A square steel beam slides 250 mm in and out of a sleeve at 100 mm/s. Another beam beside it does the fore-and-aft guiding; this one must be free to float about 2 mm each way, because the two are welded parallel only to 1 mm. We need the piece that sits on the fore and aft faces of its tail and keeps steel off steel if it ever drifts that far.

The beam is 80 mm across with 10 mm corner radii and a 6 mm wall. The sleeve is 90 mm inside. Each face has a 20 mm reamed hole, centred 30 mm from the beam's end. Nothing may stand inside the beam's wall. The pad normally carries no load, only rubbing and knocks, in damp and some grit. Make 240 a year, four to a machine.

The gap between beam and sleeve is 5 mm a side, so a 3 mm pad leaves the 2 mm of float. Acetal slides on steel without grease and hardly swells in the wet, which matters when the play is the whole point.

The pad is 60 mm square. That is the beam's flat between its corner radii, and it reaches just to the beam's end. A button on the back holds it: 20.1 mm across for a light press in the 20 mm hole, and 5 mm long, so it ends 1 mm inside the 6 mm wall. No screw head can then touch the sleeve.

The outer edges have 1.5 mm chamfers, so that the pad rides over grit and weld marks, and the corners are rounded to 4 mm. At 240 a year it is milled from plate; a mould wouldn't pay.

CAD program (build123d, mm):

```python
"""Float pad."""

from build123d import *

BEAM_WALL = 6
TAIL_PAD = 60
BUTTON_D = 20
BUTTON_GRIP = 0.1
FLOAT_PAD_T = 3  # fore and aft on a front beam's tail, which floats 2 each way, so that only the rear beam guides


def rod(d, a, b, mode=Mode.ADD):
    """A round feature from a to b in the open part."""
    way = Vector(b) - Vector(a)
    add(Solid.make_cylinder(d / 2, way.length, Plane(a, z_dir=way)), mode=mode)


def block(xs, ys, zs, radius=0, along=Axis.Z, mode=Mode.ADD):
    """A block between those limits in the open part, its edges along one axis rounded."""
    solid = Solid.make_box(*(abs(b - a) for a, b in (xs, ys, zs)), Plane((min(xs), min(ys), min(zs))))
    add(solid.fillet(radius, solid.edges().filter_by(along)) if radius else solid, mode=mode)


t = FLOAT_PAD_T

with BuildPart() as pad:
    block((-TAIL_PAD / 2, TAIL_PAD / 2), (-TAIL_PAD / 2, TAIL_PAD / 2), (0, t), 4)
    chamfer(pad.faces().sort_by(Axis.Z)[-1].edges(), 1.5)
    rod(BUTTON_D + BUTTON_GRIP, (0, 0, 0), (0, 0, 1 - BEAM_WALL))

result = pad.part
```
